The cross beam of a gantry cutter is bolted down on two pedestals. We need the piece on top of each pedestal that receives the beam's foot.

Datum: rail middle for x, truck middle for y. The welded pedestal's top spans x = -92 to 118 and y = ±130, and bends down from y = ±122. Welding leaves it out of true. The foot above is flat. Six M16 screws come down through it at x = -55, 12 and 79, y = ±78, and reach 18 mm below its face. Two 10 mm dowels, at x = -24, y = ±112, stand up into the foot's slots. Set screws through the foot's edges at y = ±140 bear on them and shift the beam's end along y, to square the beam. Cables pass at x = 12, y = 0, through a 36 mm hole in the foot.

The beam's end weighs up to 3 kN. In a hard start 1.5 kN pushes along y, 139 mm above the joint. Indoor use, with metal dust. Yearly need: 400.

A flat, true seat on a welded pedestal means cutting the face after welding, so the pad has to be thick enough to machine and to thread. I laser-cut it from S235 plate, 210 × 260 mm to match the pedestal, weld it on and face it to 19 mm.

The M16 screws then have 18 mm of thread. The 1.5 kN push makes 1.5 × 139 = 209 N m. Across the 156 mm between screw rows that is 1.3 kN, shared by three screws, so the joint is lightly loaded.

The dowel holes are 10 mm for a press fit and lie outside the screw rows, 224 mm apart, where short set screws reach the dowels from the foot's edges. Both dowels stand in line with the screws' push, so their spacing gives no leverage: the beam is squared by shifting one end along y against the other. The cable hole matches the foot's 36 mm. Four 6.6 mm holes take the screws that hold the loose plate on the mill, before it is welded on. At the ends the pad overhangs the pedestal's bends, which leaves a natural groove for the weld.

The part in CadQuery (millimetres):

```python
"""Pedestal pad."""

import cadquery as cq

CLEAR = {3: 3.4, 4: 4.5, 5: 5.5, 6: 6.6, 8: 9, 10: 11, 12: 13.5, 16: 17.5}

PED_IN = -92
PED_OUT = 118
PED_HEAD = 130
PAD_T = 19
BEAM_BOLTS = [(x, y) for x in (-55, 12, 79) for y in (-78, 78)]
DOWELS = [(-24, -112), (-24, 112)]
HOLDING_HOLES = [(x, y) for x in (-22, 46) for y in (-78, 78)]  # the small holes hold pad and foot on the mill
CABLE_X = 12

pad = (
    cq.Workplane("XY")
    .center((PED_IN + PED_OUT) / 2, 0)
    .rect(PED_OUT - PED_IN, 2 * PED_HEAD)
    .extrude(PAD_T)
    .edges("|Z")
    .fillet(4)
    .faces(">Z")
    .workplane(origin=(0, 0, PAD_T))
    .pushPoints(BEAM_BOLTS)
    .hole(16)
    .pushPoints(DOWELS)
    .hole(10)
    .pushPoints(HOLDING_HOLES)
    .hole(CLEAR[6])
    .pushPoints([(CABLE_X, 0)])
    .hole(36)
)

result = pad
```
